On a compressor's motor shaft the belt pulley comes first and a plastic cooling fan beyond the shaft's end. The part between them clamps the pulley and carries and drives the fan at 2,900 rpm. Yearly need: 1,500.

All distances are from the pulley's outer face.

- Shaft: 28 mm diameter, ends at 27 mm, with an M10 thread in its end. Its key is 8 mm wide, stands 3 mm proud and ends at 22 mm.
- Fan: its hub has a hexagonal socket, 36.2 mm across flats and 10 mm deep, whose floor is at 73 mm. The floor is 3 mm thick with a 17 mm hole.
- One M10 screw on a 30 mm washer, outside the fan, holds everything. Its clamping force must reach the pulley without crushing the plastic.

The fan comes off at every belt change.

The part must pass a screw's force from the washer to the pulley without crushing the fan's plastic, and turn the fan. Hexagon bar, 36 mm across flats, already has the shape that drives the fan, so only the ends and bores are turned, and one slot is milled. Free-cutting steel suits that much boring; it is zinc plated.

- **Nose:** 16 mm across and 3 mm long, it passes through the fan's 17 mm hole and ends level with the fan's floor at 76 mm. The washer bears on steel.
- **Socket:** 28 mm bore, 28 mm deep. The shaft ends at 27 mm, so 1 mm stays free and the force goes into the pulley, not the shaft's end.
- **Slot:** 8 mm wide and 24 mm deep, 2 mm deeper than the key. The key turns the spacer. The slot cuts through a corner of the hexagon, where the wall is thickest: 6.8 mm against 4 mm at the flats.
- **Screw way:** 11 mm.

CAD program (FreeCAD, mm):

```python
"""Fan spacer. Clamps the pulley and carries the fan; the motor's key drives it."""

import math

import FreeCAD as App
import Part
from FreeCAD import Vector

X = Vector(1, 0, 0)
Z = Vector(0, 0, 1)

CLEAR = {3: 3.4, 4: 4.5, 5: 5.5, 6: 6.6, 8: 9, 10: 11}
HEX_BEVEL = (0.48, 0.6, 0.07)  # inner radius, outer radius and drop, in widths across flats
PLATE_X = 78
MOTOR_SHAFT = 28
MOTOR_SHAFT_L = 60
MOTOR_KEY = (8, 7, 50, 4)
BELT_X = 101
PULLEY_W = 20
PULLEY_FACE = BELT_X + PULLEY_W / 2
FAN_X = 134
FAN_H = 53
FAN_WALL = 3
SPACER_AF = 36
SPACER_L, SPACER_SOCKET, SPACER_NOSE = FAN_X + FAN_H - PULLEY_FACE, PLATE_X + MOTOR_SHAFT_L + 1 - PULLEY_FACE, 16
SPACER_SLOT = SPACER_SOCKET - 4


def turned(*corners):
    """A section of (radius, z) revolved about the z axis."""
    points = [Vector(r, 0, z) for r, z in corners]
    face = Part.Face(Part.makePolygon(points + points[:1]))
    return face.revolve(Vector(0, 0, 0), Z, 360)


def hexagon(af, z0, z1):
    """A hexagon with a corner on x; its corners are bevelled at 30 degrees."""
    radius = af / 2 / math.cos(math.pi / 6)
    points = [Vector(radius * math.cos(i * math.pi / 3), radius * math.sin(i * math.pi / 3), z0) for i in range(6)]
    bar = Part.Face(Part.makePolygon(points + points[:1])).extrude(Z * (z1 - z0))
    flat, out, drop = (af * share for share in HEX_BEVEL)
    return bar.common(turned((0, z0), (flat, z0), (out, z0 + drop), (out, z1 - drop), (flat, z1), (0, z1)))


def slot(width, top, depth):
    """A slot along x from the z axis, open at the bottom and round at the top."""
    r = width / 2
    low, high = -top, top - r
    a, b = Vector(0, -r, low), Vector(0, r, low)
    c, d = Vector(0, r, high), Vector(0, -r, high)
    wire = Part.Wire([
        Part.LineSegment(a, b).toShape(),
        Part.LineSegment(b, c).toShape(),
        Part.Arc(c, Vector(0, 0, top), d).toShape(),
        Part.LineSegment(d, a).toShape(),
    ])
    return Part.Face(wire).extrude(X * depth)


body = hexagon(SPACER_AF, 0, SPACER_L - FAN_WALL)

# takes the screw's load off the plastic
nose = turned(
    (0, SPACER_L - FAN_WALL),
    (SPACER_NOSE / 2, SPACER_L - FAN_WALL),
    (SPACER_NOSE / 2, SPACER_L - 0.3),
    (SPACER_NOSE / 2 - 0.3, SPACER_L),
    (0, SPACER_L),
)

bore = turned(
    (0, 0),
    (MOTOR_SHAFT / 2 + 0.5, 0),
    (MOTOR_SHAFT / 2, 0.5),
    (MOTOR_SHAFT / 2, SPACER_SOCKET),
    (CLEAR[10] / 2, SPACER_SOCKET),
    (CLEAR[10] / 2, SPACER_L),
    (0, SPACER_L),
)

part = body.fuse(nose).removeSplitter()
part = part.cut(bore)
part = part.cut(slot(MOTOR_KEY[0], SPACER_SLOT, SPACER_AF))

result = part.removeSplitter()
Part.show(result)
```
